Each arm of a heavy-lift drone starts in a block between two hub plates, 38 mm apart. Datum: the block's centre at mid-gap, with the arm pointing outward.

- M4 screws from below at ±17 mm along and ±17 mm across; from above at ±17 along and ±18 across.
- The arm's sleeve has a 29.96 mm spigot, 45 mm long, with a shoulder behind it. Its axis passes through the datum and rises outward by 6 degrees. The spigot's inner end lies 22 mm inward.
- The sleeve must be held in by two independent means. It has a 3 mm cross hole 17 mm inward of the datum, through one wall only: the left one, looking outward.
- Load: 132 N upward, 495 mm out along the arm.
- A screw head, 5.7 mm across, hangs below the upper plate 2.3 mm outward of the datum.
- Free room: 29 mm inward, 23 mm to each side.
- 200 a year. It must not go in upside down.

A load of 132 N at 495 mm is 65 N m, and the block has to pass it to both plates without working loose. I mill it from 6061-T6 to the full 38 mm height, so the plates clamp straight onto it.

The 30 mm bore is cut on the 6 degree slope, and the outer end is faced on the same slope so that the sleeve's shoulder seats square. Tilted in 38 mm, the bore leaves less than 2 mm of metal at its thinnest, which is why the screws stand beside it in the corners. Each has 9 mm of M4 thread.

The sleeve is bonded, with 0.04 mm of play, and a 3 mm spring pin from one side backs up the bond. A 12 mm hole down the middle clears the screw head. A 22 mm waist between the screws opens the bore's sides. Because the upper and lower screw patterns differ, the block fits only one way up.

The part in CadQuery (millimetres):

```python
"""Root block. It fills the gap between the centre plates, and its seat rises with the arm. The screws stand wider above than below, so it fits only one way up."""

import math
import cadquery as cq

M4_CORE = 3.3
GAP = 38
DIHEDRAL = 6
TUBE_D = 30
ROOT_SPAN = 34
ROOT_ACROSS = (34, 36)  # distance of the screws across the arm, below and above
ROOT_IN, ROOT_FACE, ROOT_BLANK, ROOT_LEAD_IN = 22, 23, 26, 0.3  # its inner end, and the outer one as faced square to the arm and before
ROOT_WAIST, ROOT_WAIST_R, ROOT_WAY_D = (24, 22), 6.5, 12  # the hole clears the screw head under the upper plate
ROOT_THREAD, ROOT_DRILLED = 9, 11.5  # M4
SPRING_PIN = (3, 10, 0.6)  # ISO 8752: diameter, length, wall
CLAMP_W = 44
CLAMP_R = 1
ROOT_PIN_AT = ROOT_IN - ROOT_SPAN / 2
ROOT_AXIS = cq.Plane((0, 0, 0), (0, 1, 0), (math.cos(math.radians(DIHEDRAL)), 0, math.sin(math.radians(DIHEDRAL))))
ROOT_PIN = ROOT_AXIS.toWorldCoords((CLAMP_W / 2, 0, ROOT_PIN_AT - ROOT_IN)).toTuple()


def root_blank():
    waist_y = (ROOT_WAIST[1] + CLAMP_W) / 2
    waist = (
        cq.Workplane("XY")
        .pushPoints([(0, waist_y), (0, -waist_y)])
        .rect(ROOT_WAIST[0], CLAMP_W)
        .extrude(GAP / 2, both=True)
        .edges("|Z")
        .fillet(ROOT_WAIST_R)
    )
    return (
        cq.Workplane("XY")
        .center((ROOT_BLANK - ROOT_IN) / 2, 0)
        .rect(ROOT_IN + ROOT_BLANK, CLAMP_W)
        .extrude(GAP / 2, both=True)
        .edges("|Z")
        .fillet(CLAMP_R)
        .cut(waist)
    )


block = (
    root_blank()
    .copyWorkplane(cq.Workplane("XY", origin=(0, 0, GAP / 2)))
    .hole(ROOT_WAY_D)
)

outer_end = cq.Workplane(ROOT_AXIS).workplane(offset=ROOT_FACE)
block = (
    block.cut(outer_end.rect(2 * CLAMP_W, 2 * CLAMP_W).extrude(ROOT_BLANK))
    .copyWorkplane(outer_end)
    .pushPoints([(0, 0)])
    .cskHole(TUBE_D, TUBE_D + 2 * ROOT_LEAD_IN, 90)
)

for side, across in zip((-1, 1), ROOT_ACROSS):
    face = cq.Workplane(cq.Plane((0, 0, side * GAP / 2), (1, 0, 0), (0, 0, side)))
    block = (
        block.copyWorkplane(face)
        .rarray(ROOT_SPAN, across, 2, 2)
        .hole(M4_CORE, ROOT_DRILLED)
        .rarray(ROOT_SPAN, across, 2, 2)
        .hole(4, ROOT_THREAD)  # M4
    )

block = block.cut(cq.Workplane("XZ", origin=ROOT_PIN).circle(SPRING_PIN[0] / 2).extrude(CLAMP_W / 2))

result = block
```
